Two racks turn a pinion that keeps a gripper's jaws in step, and this fixed axle carries it from above. Measured from the mouth of a 24 mm bore in the beam's underside, the bore runs 43.5 mm up to a flat end, from which a 9 mm hole goes on through 12 mm of metal; below the mouth, the pinion with its two flanged bushes is 26 mm long, has a 20 mm bore rounded 1.35 mm at both ends, starts 1.5 mm down and needs 0.5 mm of end float. If one jaw jams, both racks push the same way, with 9,420 N together at the pinion's middle; sand is about, and nothing may reach more than 35 mm below the mouth.

The axle is a cantilever, so its root decides the material. With the load 13.5 mm below the shoulder, the 20 mm journal bends with 9,420 × 13.5 / 785 = 162 MPa. Tempered 42CrMo4 takes that, and a 1.2 mm fillet eases the corner.

It is turned from bar. The seat, journal and fillet are ground in one holding, so the pinion runs true to the bore. The seat is 23.98 mm across and 44.5 mm long, and stops against the bore's flat end. That puts the shoulder 1 mm below the mouth, which leaves the 0.5 mm float.

An M8 thread, 16 mm deep in the top, takes one screw through the 9 mm hole. The journal is 32 mm long, with a groove for a standard 20 mm circlip that holds the pinion up over a 1 mm shim.

The part in FreeCAD (millimetres):

```python
"""Pinion axle. Its origin is the shoulder over the journal. It stands still, drawn up through the base plate, which is the beam's floor, into the anchor, a block on top of it, by one screw."""

import math

import FreeCAD as App
import Part
from FreeCAD import Vector

PITCH = {4: 0.7, 5: 0.8, 6: 1, 8: 1.25, 10: 1.5, 12: 1.75, 16: 2}
TAP_DRILL = {4: 3.3, 5: 4.2, 6: 5, 8: 6.8, 16: 14}
DRILL_POINT = 140
LEAD_IN = 0.5
PLATE_T = 10
BEAM_Z = 162  # its underside, over the lowered feet
FACING, LAND_H = 0.5, 2  # taken after welding: off the base plate's underside, and off both its edges for the rails
BASE_T = PLATE_T - FACING - LAND_H  # over the rails
CLIP_GROOVE, CLIP_T, CLIP_SLOT = 19, 1.2, 1.3  # DIN 471 20 x 1.2
AXLE_D, AXLE_FIT, JOURNAL_D, JOURNAL_FIT, JOURNAL_L, JOURNAL_R = 24, 0.02, 20, 0.03, 32, 1.2
AXLE_Z = BEAM_Z - LAND_H / 2  # its shoulder
AXLE_SEAT = 36
AXLE_THREAD = 16
SLEEVE_WALL = 1.5
SHIM_T = 1
GEAR_W, GEAR_FLOAT = 23, 0.5
PINION_Z = AXLE_Z - GEAR_FLOAT - SLEEVE_WALL - GEAR_W
SHIM_Z = PINION_Z - SLEEVE_WALL - SHIM_T
ANCHOR_Z = BEAM_Z + BASE_T


def bored(d, depth):
    return Part.makeCylinder(d / 2, depth, Vector(0, 0, -depth))


def drilled(d, depth):
    point = d / 2 / math.tan(math.radians(DRILL_POINT / 2))
    return bored(d, depth).fuse(Part.makeCone(0, d / 2, point, Vector(0, 0, -depth - point)))


def tapped(size, depth):
    return bored(size, depth).fuse(drilled(TAP_DRILL[size], depth + 2 * PITCH[size]))


AXLE_TOP, CLIP_AT = ANCHOR_Z + AXLE_SEAT - AXLE_Z, SHIM_Z - CLIP_T - AXLE_Z

axle = Part.makeCylinder((AXLE_D - AXLE_FIT) / 2, AXLE_TOP)
journal = Part.makeCylinder((JOURNAL_D - JOURNAL_FIT) / 2, JOURNAL_L, Vector(0, 0, -JOURNAL_L))
axle = axle.fuse(journal).removeSplitter()

ends = [e for e in axle.Edges if min(abs(e.CenterOfMass.z - z) for z in (-JOURNAL_L, AXLE_TOP)) < 1e-4]
axle = axle.makeChamfer(2 * LEAD_IN, ends)
shoulder = [e for e in axle.Edges if abs(e.CenterOfMass.z) < 1e-4]
axle = axle.makeFillet(JOURNAL_R, [min(shoulder, key=lambda e: e.Length)])

groove = Part.makeCylinder(JOURNAL_D, CLIP_SLOT, Vector(0, 0, CLIP_AT))
groove = groove.cut(Part.makeCylinder(CLIP_GROOVE / 2, CLIP_SLOT, Vector(0, 0, CLIP_AT)))
axle = axle.cut(groove)
axle = axle.cut(tapped(8, AXLE_THREAD).translated(Vector(0, 0, AXLE_TOP)))

result = axle.removeSplitter()
Part.show(result)
```
